Under the chain that drives a snow-clearing robot's roller brush, a guard must keep out ice and grit and let melt water go, 40 a year. Take the brush's axis as datum for heights and lengths, and the inner face of the side arm for distances inboard: the chain runs 37 to 54 mm inboard and hangs to 57 mm below the axis, a separate cover round it ends 60 mm below and 60 mm inboard, and the brush's end disc turns 66 mm inboard. A cross beam begins 320 mm behind the axis; the arm has 5.5 mm holes 150 and 240 mm behind and 39 below, open to tools from outside only, and on its inner face a bearing housing reaches 40 mm down. To tighten the chain, the housing slides 4 mm each way from there along the arm, which falls 18 degrees to the rear.

The guard is the floor below the cover. I fold it from 3 mm S235, which stands up to thrown ice, into an angle: a flange against the arm and a floor 62 mm wide. That reaches past the cover's inner wall and stops 4 mm short of the turning disc.

The floor's upper face lies 62 mm below the axis. The chain clears it by 5 mm, and 2 mm stay open under the cover's edge for melt water. It runs from 72 mm ahead of the axis to 314 behind, 6 mm short of the beam.

The flange is 39 mm high at the two screws. Further forward it drops to 24 mm, to pass under the bearing housing. That leaves 1 mm with the housing in the middle of its travel, but at the rear end the housing sits 4 x sin 18° = 1.2 mm lower and fouls the flange by 0.2 mm. Before the guard is made, this forward part must come down to 20 mm high, which leaves 3.8 mm there. As nobody can hold a nut inside, the flange has 6.4 mm holes for pressed-in M5 nuts, and the screws come from outside.

The model, in CadQuery:

```python
"""Chain guard. The floor of the brush chain's cover; melt water leaves by the gap between them.

The brush's axis lies at y = -640, z = 260, and the side arm's inner face at x = -568; ahead is -y, inboard is +x."""

import cadquery as cq

CLINCH = {5: (6.4, 8.7)}  # self-clinching nuts: hole, body
SIDE_ARM_X = 568
GUARD_T, GUARD_W, GUARD_Y, GUARD_Z, GUARD_SCREW_Y, GUARD_SCREW_Z = 3, 62, (-712, -545, -326), (195, 219, 234), (-490, -400), 221

(front, step, rear), (bottom, low, high) = GUARD_Y, GUARD_Z
left, right, middle = -SIDE_ARM_X, GUARD_W - SIDE_ARM_X, (front + rear) / 2

guard = (
    cq.Workplane("XZ", origin=(0, rear, 0))
    .polyline([
        (left, high),
        (left, bottom),
        (right, bottom),
        (right, bottom + GUARD_T),
        (left + GUARD_T, bottom + GUARD_T),
        (left + GUARD_T, high),
    ])
    .close()
    .extrude(rear - front)
    .edges(cq.selectors.NearestToPointSelector((left + GUARD_T, middle, bottom + GUARD_T)))
    .fillet(GUARD_T)
    .edges(cq.selectors.NearestToPointSelector((left, middle, bottom)))
    .fillet(2 * GUARD_T)
)

# lower under the bearing
relief = (
    cq.Workplane("YZ", origin=(left, 0, 0))
    .polyline([(front, low), (step - 16, low), (step, high), (front, high)])
    .close()
    .extrude(GUARD_W)
)
screw_holes = (
    cq.Workplane("YZ", origin=(left, 0, 0))
    .pushPoints([(y, GUARD_SCREW_Z) for y in GUARD_SCREW_Y])
    .circle(CLINCH[5][0] / 2)
    .extrude(GUARD_T)
)

result = guard.cut(relief).cut(screw_holes)
```
